- Closes a side opening in the tube frame of a shot-blasting head, to keep hands, rain and stray shot out. No air has to pass here.
- The opening is 1,040 mm long and 285 mm high.
- Along each long edge, inside the opening, runs a strip 20 mm wide. Its face lies 3.5 mm below the frame's outer face.
- Each strip has three M5 threads, at mid-length and 440 mm to either side, 132.5 mm from the opening's centre line.
- The sheet itself may not stand proud of the frame.
- Comes off for service, by one person.
- Outdoors; 40 a year.

This is a flat closing panel, so flat sheet is enough: 1.5 mm DC01, laser-cut and painted, with no bends. On the strips it lies 2 mm below the frame's face, where it is protected when the head brushes against something.

It measures 1,036 × 281 mm, 2 mm smaller than the opening all round. That takes up welding error in the frame and the paint on both parts. Corners have a 3 mm radius.

Six 5.5 mm holes match the threads in the strips, each 8 mm from the sheet's long edge. The strips back both long edges, so the sheet spans only about 245 mm between them and needs no stiffening folds. At 3.4 kg one person can hold it while putting in the screws.

CAD program (build123d, mm):

```python
"""Middle cover."""

from build123d import *

SIDES = (-1, 1)
HEAD_D = 1200
HEAD_H = 1930
RAIL_H = 100
POST_D = 80
OPEN_D = HEAD_D - 2 * POST_D
RAIL_Z = (RAIL_H / 2, 910, 1295, HEAD_H - RAIL_H / 2)
BAYS = [(low + RAIL_H / 2, high - RAIL_H / 2) for low, high in zip(RAIL_Z, RAIL_Z[1:])]
COVER_T = 1.5
COVER_GAP = 2
STRIP_W = 20
STRIP_HOLES = (-440, 0, 440)
SLOT_W = 18
SLOT_PITCH = 30
SIDE_SLOT_COUNT = 22
SIDE_SLOT_X = 170
SIDE_SLOT_L = 115


def cover_screws(holes, opening):
    return [(x, side * (opening - STRIP_W) / 2) for side in SIDES for x in holes]


def cover(length, opening, holes, slot=None, slots=()):
    """A cover for an opening in the frame, screwed to a strip along each of its long edges."""
    with BuildPart() as part:
        with BuildSketch():
            RectangleRounded(length - 2 * COVER_GAP, opening - 2 * COVER_GAP, 3)
            with Locations(*cover_screws(holes, opening)):
                Circle(5.5 / 2, mode=Mode.SUBTRACT)
            if slots:
                with Locations(*slots):
                    RectangleRounded(*slot, 2, mode=Mode.SUBTRACT)
        extrude(amount=COVER_T)
    return part.part


def slot_row(count):
    return [(i - (count - 1) / 2) * SLOT_PITCH for i in range(count)]


bay = BAYS[1]
rows = ()

low, high = bay
slots = [(SIDE_SLOT_X + x, z - (low + high) / 2) for z in rows for x in slot_row(SIDE_SLOT_COUNT)]

result = cover(OPEN_D, high - low, STRIP_HOLES, (SLOT_W, SIDE_SLOT_L), slots)
```
